- Needed: the gripping surface at the end of a robot finger, 2,000 a year.
- Datum: the finger's last joint, with X to the tip, Y to the gripping side and Z across.
- It fits over a hard plastic nose of rounded section, whose sizes are:
  - X 12: Y −5.6 to 4.4, 9.8 wide
  - X 28: Y −4.6 to 3.8, 9.0 wide
  - X 40: Y −3.2 to 2.2, 6.4 wide, where a dome 3 mm deep begins
- The hard shell behind the nose is 11 mm wide near X 30 and reaches Y −5.8 on the back. It can be shaped to meet this part's edge.
- The finger folds at the joint, so the gripping side must stay free below X 9.
- It presses on objects with up to 10 N at X 39, and must grip smooth, slightly greasy things without marking them.

Most contact falls on the front and the very end, so that is where the rubber goes. Nitrile copes with grease. The part is pressed round a mandrel, which pulls out of the open rear because the hollow narrows steadily towards the tip.

Rubber covers the gripping side from about X 10 to the end at X 47, but only the last 16.5 mm of the back. The hard shell shows on the rest. At the point of load it is about 2 mm thick, enough to give round small edges while the nose behind it keeps the finger's position definite. Beyond the nose there are 4 mm of solid rubber for poking and pinching.

On the back it thins to about 1.4 mm and ends nearly level with the shell, so there is little edge to catch. It is bonded over the whole nose, and the long tongue down the front gives the adhesive area against peeling.

The model, in build123d:

```python
"""Fingertip."""

import functools
import math
from bisect import bisect
from itertools import accumulate
from build123d import *

FINGERS = {"index": (-26.2, 136.7, -2, 47), "middle": (-6.9, 137.1, 0, 50.4),
           "ring": (12.3, 136.6, 3, 47), "little": (31.6, 135.1, 6, 38)}
TIP_LENGTH = {47: 16.5, 50.4: 16.5, 38: 13.5}  # rubber on the back, by the length of the end segment


def polar(radius, angle, about=(0, 0)):
    return about[0] + radius * math.cos(math.radians(angle)), about[1] + radius * math.sin(math.radians(angle))


def lobes(*circles):
    """The face inside a band laid anticlockwise round circles (x, y, r); a negative r is a hollow, 0 a corner."""
    lines, edges = [], []
    for (x0, y0, r0), (x1, y1, r1) in zip(circles, circles[1:] + circles[:1]):
        out = math.degrees(math.atan2(y1 - y0, x1 - x0) - math.acos((r0 - r1) / math.hypot(x1 - x0, y1 - y0)))
        lines.append((polar(r0, out, (x0, y0)), polar(r1, out, (x1, y1)), out))
    for (x, y, r), before, after in zip(circles, lines[-1:] + lines, lines):
        if r:
            turn = (after[2] - before[2]) % 360 - (360 if r < 0 else 0)
            edges.append(Edge.make_three_point_arc(before[1], polar(r, before[2] + turn / 2, (x, y)), after[0]))
        edges.append(Edge.make_line(after[0], after[1]))
    face = Face(Wire(edges))
    return face if face.normal_at().Z > 0 else -face


def outline(corners):
    """The face inside corners (x, y, radius), listed anticlockwise."""
    circles = []
    for before, (x, y, r), after in zip(corners[-1:] + corners, corners, corners[1:] + corners[:1]):
        come = math.atan2(y - before[1], x - before[0])
        turn = (math.atan2(after[1] - y, after[0] - x) - come + math.pi) % math.tau - math.pi
        r = math.copysign(r, turn)
        circles.append((*polar(r / math.cos(turn / 2), math.degrees(come + turn / 2) + 90, (x, y)), r))
    return lobes(*circles)


def section(x, y0, y1, z0, z1, above, below, slope, side, sunk, spans):
    """The outline across X at x. Fullness 2 is an ellipse, 6 nearly square; both halves lean in from z = 0 by slope, the draft."""
    y, half, mid, edges = (y0 + y1) / 2, (y1 - y0) / 2, -side * sunk, []
    for high, power in ((z1 - mid, above), (z0 - mid, below)):
        lean = slope * abs(high)
        turns = [k * math.pi / 400 for k in range(401)]
        rise = [abs(math.sin(t)) ** (2 / power) if 0 < k < 400 else 0 for k, t in enumerate(turns)]
        fine = [(x, y + (half - lean * r) * math.copysign(abs(math.cos(t)) ** (2 / power), math.cos(t)), mid + high * r) for t, r in zip(turns, rise)]
        run = [0, *accumulate(map(math.dist, fine, fine[1:]))]
        spots = [(bisect(run, s := run[-1] * k / spans) - 1, s) for k in range(1, spans)]
        inner = [[a + (b - a) * (s - run[i]) / (run[i + 1] - run[i]) for a, b in zip(fine[i], fine[i + 1])] for i, s in spots]
        ways = [Vector(0, -lean, sign * high).normalized() * (run[-1] / spans) for sign in (1, -1)]
        edges.append(Edge.make_spline([Vector(*p) for p in (fine[0], *inner, fine[-1])], ways, parameters=list(range(spans + 1)), scale=False))
    return Wire([edges[side < 0], Edge.make_line((x, y0, mid), (x, y1, mid))] if side else edges)


def even(rows, count):
    """Rows at even steps, on curves that pass through the given ones and never overshoot them."""
    steps = [math.hypot(b[0] - a[0], max(abs(v - u) for u, v in zip(a[1:5], b[1:5]))) for a, b in zip(rows, rows[1:])]
    rates = [[(v - u) / h for u, v in zip(a, b)] for a, b, h in zip(rows, rows[1:], steps)]
    slopes = [rates[0], *([2 * p * q / (p + q) if p * q > 0 else 0 for p, q in zip(a, b)] for a, b in zip(rates, rates[1:])), rates[-1]]
    out = []
    for i in range(count):
        s, k = i * sum(steps) / (count - 1), 0
        while k < len(steps) - 1 and s > steps[k]:
            s, k = s - steps[k], k + 1
        t, h = s / steps[k], steps[k]
        out.append([(1 + 2 * t) * (1 - t) ** 2 * a + t * (1 - t) ** 2 * h * p + t * t * (3 - 2 * t) * b + t * t * (t - 1) * h * q
                    for a, b, p, q in zip(rows[k], rows[k + 1], slopes[k], slopes[k + 1])])
    return out


def body(rows, wall=0, dome=0, side=0, past=0, count=10, spans=10, at=Plane.XY):
    """A smooth solid along X through rows, or what lies a wall inside it (outside, if negative). dome rounds the far end over
    that depth; side keeps one half; past carries it beyond its open ends and its parting."""
    rows = [(*r[:5], *(r[5] if isinstance(r[5], tuple) else (r[5], r[5]))) for r in rows]
    near = [(rows[max(k - 1, 0)], rows[min(k + 1, len(rows) - 1)]) for k in range(len(rows))]
    rows = [[r[0], *(r[i] + wall * math.hypot(1, (b[i] - a[i]) / (b[0] - a[0])) * (1 if i % 2 else -1) for i in range(1, 5)), *r[5:]]
            for r, (a, b) in zip(rows, near)]
    rows[0][0] -= past
    if dome:
        x, y0, y1, z0, z1, *full = rows.pop()
        y = (y0 + y1) / 2
        rows += [[x - dome * (1 - math.sqrt(1 - f * f)), y + (y0 - y) * f, y + (y1 - y) * f, z0 * f, z1 * f, *full]
                 for f in (1, 0.95, 0.85, 0.7, 0.5, 0.3, 0.12)]
    else:
        rows[-1][0] += past
    return Solid.make_loft([at * section(*r, math.tan(math.radians(1.5)), side, past, spans) for r in even(rows, count)])


def limb(rows, wall=0, **form):
    """The skin of a digit, alike on both sides: rows are (along, back, front, half width, fullness)."""
    return body([(x, y0, y1, -w, w, n) for x, y0, y1, w, n in rows], wall, **form)


def tip_zone(length):
    """Where the rubber lies on an end segment: over the tip, and down the side that grips."""
    with BuildPart() as zone:
        extrude(outline([(length - TIP_LENGTH[length], -10, 0), (length + 2, -10, 0), (length + 2, 10, 0), (11.5, 10, 0), (8, -1.4, 2.5),
                         (length - TIP_LENGTH[length] - 0.6, -2, 4.8)]), 10, both=True)
    return zone.part


@functools.cache
def tip_seat(length):
    return limb([(1, -6.4, 5, 5.4, 3.2), (12, -5.6, 4.4, 4.9, 3), (length - 19, -4.6, 3.8, 4.5, 2.8), (length - 4, -3.2, 2.2, 3.2, 2.6)], dome=3, count=22)


def fingertip_outside(length):
    with BuildPart() as outside:
        add(limb([(5, -6.8, 6, 6.3, 3), (length - 27, -6, 5.2, 5.7, 2.8), (length - 20, -5.9, 6.2, 6, 2.7), (length - 11, -5.4, 5.2, 5.5, 2.7),
                  (length, -4.7, 3.4, 4.6, 2.7)], dome=3.6, count=30))
        add(tip_zone(length), mode=Mode.INTERSECT)
    return outside.part


length = FINGERS["index"][3]

with BuildPart() as tip:
    add(fingertip_outside(length))
    add(tip_seat(length), mode=Mode.SUBTRACT)

result = tip.part
```
